The last gear in a vacuum robot's roller drive also serves as the socket into which the removable roller plugs. It turns at 1,200 rpm and passes 0.13 N m at peak.

Datum is the outer face of a bronze bush, 8 mm bore and 4 mm long, which carries the gear. Outward is positive. The driving pinion has 16 teeth of module 0.8 at 20°, shifted by +0.15; its axis is 17.6 mm away and its teeth run from 0.2 to 4.6 mm. A fixed pip on the drive's lid, at 4.4 mm, keeps the gear in.

The roller's end is a square, 4.05 mm at its root and slightly tapered, which reaches from −4.4 to 2.4 mm. Users pull it out to remove hair, so it must slide freely. Dust and hair must not pass through the gear into the gearbox.

Annual quantity: 50,000.

Centre distance fixes the teeth: 2 × 17.6 / 0.8 = 44, less 16, leaves 28. A shift of −0.15 balances the pinion's. Acetal runs well against bronze and moulds to accurate teeth.

At peak the teeth carry 0.13 / 0.0112 = 12 N. Over a 4 mm face that makes roughly 18 MPa at the root, even with one tooth loaded at its tip, which is well within acetal's reach.

A 7.85 mm journal, 4 mm long, runs in the bush with 0.15 mm of play. The square socket, 4.3 mm across, goes through the journal and on into the gear. As the roller's end tapers, it bears mostly near the socket's mouth, and the journal passes the torque on to the teeth. Even counted as a tube with a 6.1 mm bore, which just clears the socket's corners, it sees only about 2 MPa of shear. The socket stops 1 mm short of the outer face: the roller's end has room, and hair has no way through. The closed face also gives the lid's pip a flat to bear on.

A ring-shaped recess, 1.5 mm deep on the bush side, thins the body between hub and teeth, so it shrinks more evenly in the mould.

The model, in build123d:

```python
"""Roller gear. z = 0 is the inner face of its teeth, 0.2 mm outward of the bush's outer face."""

import math
from build123d import *

def polar(r, angle, at=(0, 0)):
    return at[0] + r * math.cos(math.radians(angle)), at[1] + r * math.sin(math.radians(angle))


DRAFT = 1
PLAY = 0.15  # of a moulded gear on its pin or in its bush
MODULE = 0.8
PINION_T = 10
JOURNAL_D = 8
BUSH_L = 4
SQUARE = 4
ROLLER_TEETH = (PINION_T, 42, 16, 28)
ROLLER_FACE = 4
PLANES = {"x": Plane.YZ, "y": Plane.XZ, "z": Plane.XY}


def poly(*points, r=0):
    with BuildSketch() as sketch:
        turn = sum(p[0] * q[1] - q[0] * p[1] for p, q in zip(points, points[1:] + points[:1]))
        Polygon(*(points if turn > 0 else points[::-1]), align=None)
        if r:
            fillet(sketch.vertices(), r)
    return sketch.face()


def rect(x0, x1, y0, y1, r=0, grow=0):
    x0, x1, y0, y1 = min(x0, x1) - grow, max(x0, x1) + grow, min(y0, y1) - grow, max(y0, y1) + grow
    return poly((x0, y0), (x1, y0), (x1, y1), (x0, y1), r=r and r + grow)


def tile(w, h, at=(0, 0), r=0):
    return rect(at[0] - w / 2, at[0] + w / 2, at[1] - h / 2, at[1] + h / 2, r)


def disc(d, at=(0, 0)):
    return Face(Wire.make_circle(d / 2, Plane((*at, 0))))


def ring(outer, inner, at=(0, 0)):
    return disc(outer, at) - disc(inner, at)


def teeth(module, count, shift=0.0, phase=0.0, backlash=0.06):
    """A 20 degree involute gear; a tooth stands at phase, counted in pitches."""
    pitch_r, pressure = module * count / 2, math.radians(20)
    base, tip, root = pitch_r * math.cos(pressure), pitch_r + module * (0.95 + shift), pitch_r - module * (1.25 - shift)
    involute = lambda r: math.tan(math.acos(base / r)) - math.acos(base / r)
    half = lambda r: math.degrees((module * (math.pi / 2 + 2 * shift * math.tan(pressure)) - backlash) / (2 * pitch_r) + involute(pitch_r) - involute(max(r, base)))
    flank, edges = (root, (max(root, base) + tip) / 2, tip), []
    for k in range(count):
        mid = (k + phase) * 360 / count
        rise, fall = [polar(r, mid - half(r)) for r in flank], [polar(r, mid + half(r)) for r in flank[::-1]]
        edges += [Edge.make_three_point_arc(*rise), Edge.make_line(rise[2], fall[0]), Edge.make_three_point_arc(*fall), Edge.make_line(fall[2], polar(root, mid + 360 / count - half(root)))]
    return Face(Wire(edges))


def prism(outlines, a, b, draft=DRAFT, along="z"):
    """Solids from a to b along an axis: each outline is true at a and narrows toward b. Outlines are in (y, z) along x, and in (x, z) along y."""
    sign = -1 if along == "y" else 1
    plane, solids = PLANES[along].offset(sign * a), []
    way = plane.z_dir * sign * (b - a)
    for outline in outlines if isinstance(outlines, list) else [outlines]:
        for face in outline.faces():
            solid = Solid.extrude(plane * face, way)
            walls = [f for f in solid.faces() if abs(f.normal_at().dot(plane.z_dir)) < 0.5]
            solids.append(solid.draft(walls, Plane(plane.origin, z_dir=way), draft) if draft else solid)
    return solids


def pad(*args, **words):
    add(prism(*args, **words))


def pocket(*args, **words):
    add(prism(*args, **words), mode=Mode.SUBTRACT)


with BuildPart() as gear:
    pad(teeth(MODULE, ROLLER_TEETH[3], -0.15, 0.5), 0, ROLLER_FACE, 0)
    pocket(ring(16.5, 11.5), 0, 1.5, 0)
    pad(disc(JOURNAL_D - PLAY), 0, -BUSH_L, 0)
    pocket(tile(SQUARE + 0.3, SQUARE + 0.3), -BUSH_L, 3, 0)

result = gear.part
```
